This part carries a laboratory sampler of 4 kg: a vial carousel in front and a syringe tower behind. 1,000 a year. Millimetres from the chromatograph's top, under the carousel's axis; x right, y back, z up.

- Carousel motor: 42.3 square, 40 long, shaft up, flange at z 48, pilot 22, four M3 on a 31 square. An encoder sits above it at z 51.
- The bowl lies on z 14, with an 82 opening round the motor and M4 screws at radius 49 (30°, 150°, 270°).
- The tower stands on z 14: M4 screws at (-14, 102.5), (8, 109), (37.5, 101.5); 3 mm dowels at (-15, 111), (14, 102).
- A 10 mm post at (-25, 107.5) passes freely; a 6 mm pin at (27, 107.5) aligns, its distance varying by 1.
- Four M4 rubber feet, 8 high.
- A foot 6.2 wide passes from (25.5, 88.4) to (38, 72.5). The hot inlet below, centred at (25.5, 88.4), reaches z 9, radius 10.
- A 4 mm screw at (18, 62.5) is set from below.
- The leads of motor and encoder, up to 2.6 thick, run back under the bowl.

The base joins a motor, a bowl and a tower at set heights, so I want one stiff piece with machined faces. It is die-cast in A380, then milled and drilled; 1,000 a year carries the die.

The plate is 4.5 mm thick, from z 9.5 to 14, which by itself would leave 0.5 mm over the inlet before the rubber feet yield. A shallow rim and bosses reach down to z 8 away from it. Under 4 kg the feet sink by about 0.3 mm (39 N on four feet some 9 mm across and 8 high, in rubber with a modulus near 4 N/mm²). That would leave 0.2 mm over hot metal, less than such feet vary in height, so the underside is recessed to z 11 within 11.5 mm of the inlet's axis. This leaves 3 mm of plate, and 1.7 mm over the inlet when the feet have sunk. The motor stands inside a hollow pedestal, 54.8 mm square, whose 3 mm top takes the motor from below and the encoder from above. Its corners have a radius of 7 mm.

The pin runs in a slot 6.05 mm wide that gives 1 mm either way along x. The post has a 10.5 mm hole, and both have funnels below. The leads leave through the pedestal's back and lie in a groove 7 mm wide and 3.5 deep. One foot stands out to the left, at x -58.5, to widen the stance. The needle's foot passes a slot that is 9.4 mm wide at its narrowest.

The part in build123d (millimetres):

```python
"""Base."""

import math
from functools import cache
from build123d import *

def polar(radius, angle):
    return radius * math.cos(math.radians(angle)), radius * math.sin(math.radians(angle))


CAST_DRAFT = 1.5
PRESS = 0.02  # by which a reamed press seat is small
POCKET_R = 92
RACK_R = 64
BOWL_SCREWS = [polar(49, a) for a in (30, 150, 270)]
PASSAGE_W = 11
NEEDLE_X = 25.5
NEEDLE = (NEEDLE_X, math.sqrt(POCKET_R**2 - NEEDLE_X**2))
NEEDLE_Y = NEEDLE[1]
NEEDLE_ANGLE = math.degrees(math.atan2(NEEDLE_Y, NEEDLE_X))
RESTS = [polar(RACK_R + 1, NEEDLE_ANGLE + 90 * k) for k in range(4)]
SUPPORT = (38, 72.5)
SLIP = 0.05
BASE_Z = 14
FRAME_LIP = 97
FRAME_BACK = 116
BASE_LOW, BASE_T, BASE_R, BASE_HALF = 8, 4.5, 56, 46.5
BASE_SCREWS, BASE_DOWELS = [(-14, 102.5), (8, 109), (37.5, 101.5)], [(-15, 111), (14, 102)]
FEET = [(-37.5, 111.2), (37.5, 111.2), polar(50, -35), (-58.5, -10)]  # the last stands out to the left
GROOVE_X, GROOVE_W, GROOVE_Z, GROOVE_END = -2, 7, 10.5, 108  # the carousel's leads lie in it, under the bowl
RECESS_R, RECESS_Z = 11.5, 11  # keeps the underside off the hot inlet, which reaches z 9 at radius 10
POST_AT = (-25, 107.5)
POST_D = 10
ALIGN_AT = (27, POST_AT[1])
ALIGN_D = 6
ALIGN_TRAVEL = 1
PEDESTAL_Z = 48
PEDESTAL_T = 3
NEMA17_PITCH = 31
NEMA17_PILOT = 22
NEMA17_SCREWS = [(i * NEMA17_PITCH / 2, j * NEMA17_PITCH / 2) for i in (-1, 1) for j in (-1, 1)]
ENCODER_Z = PEDESTAL_Z + PEDESTAL_T
AXES = {"x": Vector(1, 0, 0), "y": Vector(0, 1, 0), "z": Vector(0, 0, 1)}


def plane(axis, at):
    return {"x": Plane.YZ.offset(at), "y": Plane.XZ.offset(-at), "z": Plane.XY.offset(at)}[axis]


def poly(*corners, r=0):
    """Corners are (u, v), rounded by r, or (u, v, radius)."""
    with BuildSketch() as outline:
        turn = sum(a[0] * b[1] - a[1] * b[0] for a, b in zip(corners, corners[1:] + corners[:1]))
        Polygon(*[c[:2] for c in (corners if turn > 0 else corners[::-1])], align=None)
        for u, v, radius in [(*c, r)[:3] for c in corners]:
            if radius:
                fillet(outline.vertices().sort_by_distance((u, v, 0))[0], radius)
    return outline.sketch


def rect(u0, u1, v0, v1, r=0):
    return poly((u0, v0), (u1, v0), (u1, v1), (u0, v1), r=r)


def discs(d, *centres):
    with BuildSketch() as outline:
        with Locations(*(centres or [(0, 0)])):
            Circle(d / 2)
    return outline.sketch


def slot(a, b, wide):
    with BuildSketch() as outline:
        with Locations(((a[0] + b[0]) / 2, (a[1] + b[1]) / 2)):
            SlotCenterToCenter(math.dist(a, b), wide, rotation=math.degrees(math.atan2(b[1] - a[1], b[0] - a[0])))
    return outline.sketch


def pad(sketch, axis, start, end, taper=0, mode=Mode.ADD):
    """Extrudes a sketch along an axis. With a taper, it narrows by that angle from start to end."""
    way = AXES[axis] * (1 if end > start else -1)
    prisms = [Solid.extrude(face, way * abs(end - start)) for face in (plane(axis, start) * sketch).faces()]
    if taper:
        neutral = Plane(AXES[axis] * start, z_dir=way)
        prisms = [p.draft([f for f in p.faces() if abs(f.normal_at().dot(way)) < 0.5], neutral, taper) for p in prisms]
    add(prisms, mode=mode)


def cut(sketch, axis, start, end, taper=0):
    pad(sketch, axis, start, end, taper, Mode.SUBTRACT)


def tapped(d, centres, axis, mouth, depth, core=None):
    """Threaded holes; a blind one has its core hole three pitches deeper. depth is signed."""
    cut(discs(d, *centres), axis, mouth, mouth + depth)
    if core:
        cut(discs(core, *centres), axis, mouth, mouth + depth + math.copysign(3 * (d - core), depth))


def pocket(sketch, axis, mouth, floor, taper, r):
    """A cored hollow, its floor's edges rounded."""
    with BuildPart(mode=Mode.PRIVATE) as hollow:
        pad(sketch, axis, mouth, floor, taper)
        fillet(hollow.edges().filter_by_position(Axis((0, 0, 0), AXES[axis]), floor, floor), r)
    add(hollow.part, mode=Mode.SUBTRACT)


def base_outline(inset=0):
    with BuildSketch() as outline:
        add(discs(2 * (BASE_R - inset)))
        add(rect(inset - BASE_HALF, BASE_HALF - inset, 0, FRAME_BACK + 0.5 - inset, r=5 - inset))
        add(slot((0, 0), FEET[-1], 20 - 2 * inset))
    return outline.sketch


@cache
def base_form(stock=0):
    with BuildPart() as form:
        pad(base_outline(), "z", BASE_LOW, BASE_Z, CAST_DRAFT)
        pad(rect(-27.4, 27.4, -27.4, 27.4, r=7), "z", BASE_Z, ENCODER_Z + stock, CAST_DRAFT)
        fillet(form.faces().filter_by(Plane.XY).sort_by(Axis.Z)[1].inner_wires()[0].edges(), 1.5)
        if stock:
            pad(rect(1 - BASE_HALF, BASE_HALF - 1, FRAME_LIP, FRAME_BACK - 0.5, r=4), "z", BASE_Z, BASE_Z + stock)
    return form.part


def align_slot(wide):
    x, y = ALIGN_AT
    return slot((x - ALIGN_TRAVEL, y), (x + ALIGN_TRAVEL, y), wide)


def groove_outline(grow=0):
    half = GROOVE_W / 2 + grow
    return rect(GROOVE_X - half, GROOVE_X + half, 43, GROOVE_END + grow, r=2)


def lead_groove(stock=0):
    with BuildPart() as groove:
        pad(groove_outline(), "z", GROOVE_Z, BASE_Z + stock, -3)
    return groove.part


def base_casting(stock=0):
    under = BASE_Z - BASE_T
    with BuildPart() as base:
        add(base_form(stock))
        cut(base_outline(3), "z", BASE_LOW, under, 3)
        pad(discs(10, *FEET) + discs(9, *BOWL_SCREWS) + discs(7, *BASE_DOWELS) + discs(POST_D + 6.5, POST_AT) + align_slot(ALIGN_D + 6) + groove_outline(2), "z", under, BASE_LOW, 3)
        cut(discs(POST_D + 3.5, POST_AT) + align_slot(ALIGN_D + 3), "z", BASE_LOW, BASE_LOW + 1.8, 45)  # funnels for post and pin
        for x in (-14, 12):  # ribs under the base, toward the tower
            pad(rect(x - 1.4, x + 1.4, 56, 96), "z", under, BASE_LOW, 3)
        pocket(rect(-23.2, 23.2, -23.2, 23.2, r=3), "z", BASE_LOW, PEDESTAL_Z, CAST_DRAFT, 0.8)  # the motor stands in the pedestal
        cut(rect(-9, 9, 20, 46, r=2), "z", BASE_LOW, PEDESTAL_Z, CAST_DRAFT)  # way for its leads
        add(lead_groove(stock), mode=Mode.SUBTRACT)
        cut(discs(NEMA17_PILOT - 0.8), "z", PEDESTAL_Z, ENCODER_Z + 1, CAST_DRAFT)
        cut(slot(NEEDLE, SUPPORT, PASSAGE_W - 1), "z", BASE_LOW, BASE_Z, 3)  # the needle's way to the inlet
        cut(discs(2 * RECESS_R, NEEDLE), "z", RECESS_Z, BASE_LOW, -3)  # recess over the hot inlet
    return base.part


with BuildPart() as base:
    add(base_casting())
    cut(discs(NEMA17_PILOT + 0.1) + discs(3.4, *NEMA17_SCREWS), "z", PEDESTAL_Z, ENCODER_Z)
    cut(discs(4.5, *BASE_SCREWS, RESTS[0]) + discs(3 - PRESS, *BASE_DOWELS) + discs(POST_D + 0.5, POST_AT) + align_slot(ALIGN_D + SLIP), "z", BASE_LOW, BASE_Z)
    tapped(4, FEET + BOWL_SCREWS, "z", BASE_Z, BASE_LOW - BASE_Z)

result = base.part
```
